This shaft joins a quadcopter's rotor to its gear wheel and turns in two oil-filled bronze bushes of 1.5 mm bore. Heights are from the underside of the arm. The bushes reach from 1.1 to 3.0 mm and from 11.0 to 12.9 mm, above a closed floor at 1.0 mm. Between them sits the plastic gear wheel, whose hub runs from 3.1 to 10.96 mm with a 1.485 mm bore. The rotor's plastic neck has a 1.287 mm bore, which narrows to 1.1 mm at a height of 17.3 mm. The neck must come to rest at 13.8 mm, and the tip of a screw reaches down inside it to 17.9 mm. Wheel and neck must neither slip nor creep along the shaft. It carries 5 N mm at 7,650 rpm, 12 N mm at the peak, and a lift of 0.54 N. The yearly need is 800,000.

Stainless 420 can be formed soft and then hardened, here to 48 HRC, so the journals wear slowly in the bronze. The blank is cut from wire and its tip reduced in one blow, which wastes little metal and is fast enough for 800,000 a year.

The journals are ground to 1.46 mm, 0.04 mm under the bushes' bore. From 4 to 10 mm the shaft is knurled to 1.5 mm and bites into the wheel's smaller bore, well clear of both bushes.

At 13.8 mm it steps down to 1.3 mm. The step is the stop that sets the rotor's height, and the knurled tip, 3.5 mm long, grips the neck and ends 0.6 mm below the screw. In that thinnest section 12 N mm gives 16 x 12 / (π x 1.3³) = 28 MPa, far below the steel's strength. Both ends have 0.15 mm chamfers for pressing.

The tip is too long to leave the stop to the step alone. It ends at 17.3 mm, where the neck's bore narrows, and only its chamfer, which leaves an end face of 1.0 mm, keeps it 0.05 mm short of the 1.1 mm bore's edge. A slightly long tip or shallow bore would hold the neck off the step. The tip must end at 17.1 mm instead, which leaves 0.25 mm there and costs about 6% of the grip's length.

CAD program (build123d, mm):

```python
"""Rotor shaft. Knurled inside the gear wheel, and on the thinner tip inside the rotor's neck."""

import math
from build123d import *

SHAFT_D, SHAFT_TIP_D, SHAFT_CHAMFER, SHAFT_Z = 1.5, 1.3, 0.15, (1.3, 13.8, 17.3)  # foot, shoulder, top
SHAFT_PLAY, SHAFT_KNURL = 0.04, (4.0, 10.0)  # ground below and above the knurl


def disc(d, *places):
    with BuildSketch() as sketch:
        with Locations(*[tuple(p[:2]) for p in places or [(0, 0)]]):
            Circle(d / 2)
    return sketch.sketch


def draw(sketch, start, end, draft=0.0, mode=Mode.ADD, on=Plane.XY):
    """Extrudes a sketch between two levels along a plane's normal; it narrows toward the end by its draft."""
    way, height = math.copysign(1, end - start), abs(end - start)
    with BuildPart() as feature:
        for face in sketch.faces():
            rim = face.edges()
            if draft and len(rim) == 1:  # a round boss or hole is a true cone
                with Locations(Plane(on.offset(start).from_local_coords(rim[0].arc_center), z_dir=on.z_dir * way)):
                    Cone(rim[0].radius, rim[0].radius - height * math.tan(math.radians(draft)), height, align=(Align.CENTER, Align.CENTER, Align.MIN))
            else:
                extrude(on.offset(start) * (face if face.normal_at().Z * way > 0 else -face), amount=height, taper=draft)
    return add(feature.part, mode=mode)


foot, shoulder, top = SHAFT_Z
with BuildPart() as shaft:
    draw(disc(SHAFT_D - SHAFT_PLAY), foot, shoulder)
    draw(disc(SHAFT_D), *SHAFT_KNURL)
    draw(disc(SHAFT_TIP_D), shoulder, top)
    chamfer(shaft.edges().group_by(Axis.Z)[0] + shaft.edges().group_by(Axis.Z)[-1], SHAFT_CHAMFER)

result = shaft.part
```
